Each shock absorber of a tracked vehicle hangs by its upper eye between two side plates. Design the pin it swings on.

From the middle of the eye, along the pin:
- The eye is 12 mm wide, with a PTFE-lined bush of 14 mm bore.
- The plates lie from 29 to 35 mm on both sides. Each has a lined bush of 14 mm bore.
- Retaining collars, 26 mm across, are held by M8 x 20 countersunk screws; each collar is 6 mm thick. They must not grip the plates, so that the pin can turn.
- Load: 3 kN across the pin at full spring compression, with repeated shocks.
- Small swinging movements, mud and water; no greasing.
- 480 needed a year.

Bending sets the strength. With 1.5 kN at each plate, the moment at the middle is 1.5 kN x 29 mm = 43.5 N m. On a 13.94 mm solid section that gives about 164 MPa, so 42CrMo4 leaves room for shocks above the spring load.

The diameter runs 0.06 mm under the bushes' bore. The pin is 70.6 mm long and so stands 0.3 mm proud of each plate. The collars tighten against its ends and leave the plates free, which lets it turn in whichever bush moves most easily.

An M8 thread 17 mm deep in each end takes the collar's screw. The two drillings leave about 27 mm of solid bar in the middle, where bending is greatest. The pin is turned from bar, then nickel-plated so that rust doesn't roughen the surface and wear the PTFE.

The model, in FreeCAD:

```python
"""Long shock pin."""

import FreeCAD as App
import Part
from FreeCAD import Vector

PITCH = {3: 0.5, 4: 0.7, 5: 0.8, 6: 1.0, 8: 1.25, 10: 1.5, 12: 1.75, 16: 2.0}
TAP_DRILL = {3: 2.5, 4: 3.3, 5: 4.2, 6: 5.0, 8: 6.8, 10: 8.5, 12: 10.2, 16: 14.0}
DRILL_POINT = 0.3  # height of a 118 degree point over the drill's diameter
PLATE_IN, PLATE_T = 29, 6
PLATE_OUT = PLATE_IN + PLATE_T
RUN = 0.06
PIN_D = 14
PIN_TAP_DEPTH = 17
UPPER_PIN_END = PLATE_OUT + 0.3  # its collars are tight on its ends, and it floats with them by 0.3 each way, in lined bushes in the shock's eye and in both plates


def drill_depth(size, depth):
    """How deep the tap drill goes for a blind thread."""
    return depth + 2 * PITCH[size]


def tapped(size, depth):
    """The room of a blind tapped hole, from z = 0 down."""
    core, bottom = TAP_DRILL[size], drill_depth(size, depth)
    down = Vector(0, 0, -1)
    thread = Part.makeCylinder(size / 2, depth, Vector(0, 0, 0), down)
    drill = Part.makeCylinder(core / 2, bottom, Vector(0, 0, 0), down)
    point = Part.makeCone(core / 2, 0, DRILL_POINT * core, Vector(0, 0, -bottom), down)
    return thread.multiFuse([drill, point]).removeSplitter()


def both_faces(half):
    """The two ends of a piece that lies about z = 0, each looking outward."""
    return [
        App.Placement(Vector(0, 0, half), App.Rotation()),
        App.Placement(Vector(0, 0, -half), App.Rotation(Vector(1, 0, 0), 180)),
    ]


size = 8
depth = PIN_TAP_DEPTH
edge = 0.5

piece = Part.makeCylinder((PIN_D - RUN) / 2, 2 * UPPER_PIN_END, Vector(0, 0, -UPPER_PIN_END))
piece = piece.makeChamfer(edge, [e for e in piece.Edges if isinstance(e.Curve, Part.Circle)])
for place in both_faces(UPPER_PIN_END):
    piece = piece.cut(tapped(size, depth).transformed(place.toMatrix()))

result = piece.removeSplitter()
Part.show(result)
```
